A signal light on a field rover should stand clear of the boxes round it, so that people can see its colours. It needs a foot between itself and the shelf that carries it.

- Datum: the shelf's top face and the stud's axis.
- The light is 34 mm in diameter and weighs 110 g. An M12 stud in its base reaches 49 mm below it.
- The stud passes the foot and the 4 mm shelf, and takes a 6 mm nut underneath.
- The shelf's nearest edge is 25 mm from the axis.
- Expect sun, rain and the odd twig. The nut may clamp with 2 kN.
- Two a year.

Two a year suit printing, and ASA stands sunlight. The foot is a round body, printed upright with no support.

The stud sets its height. 49 mm less 4 mm of shelf and 6 mm of nut leaves 39 mm. The foot takes 35, so 4 mm of thread shows below the nut. A 12.6 mm bore lets the stud through.

It widens to 46 mm near the bottom, still 2 mm inside the shelf's edge, and tapers to 36 mm at the top, 1 mm wider all round than the light. The lowest 6 mm narrow to 38 mm, the width it stands on, 2 mm wider all round than the light. This slope leans only 34 degrees from upright, so it prints cleanly. The base ring has about 1,000 mm2, so 2 kN presses it with 2 MPa. The ring under the 34 mm light is smaller, about 780 mm2, and takes 2.6 MPa, still low enough to limit creep.

CAD program (FreeCAD, mm):

```python
"""Tower foot."""

import FreeCAD as App
import Part
from FreeCAD import Vector

TOWER_D = 34
TOWER_FOOT = (46, 35)


def turned(profile):
    """A body of revolution from (diameter, height) corners, about the z axis."""
    points = [Vector(d / 2, 0, z) for d, z in profile]
    section = Part.Face(Part.makePolygon(points + [points[0]]))
    return section.revolve(Vector(0, 0, 0), Vector(0, 0, 1), 360)


d, height = TOWER_FOOT
foot = turned([(12.6, 0), (d - 8, 0), (d, 6), (d, 16), (TOWER_D + 2, height), (12.6, height)])

result = foot
Part.show(result)
```
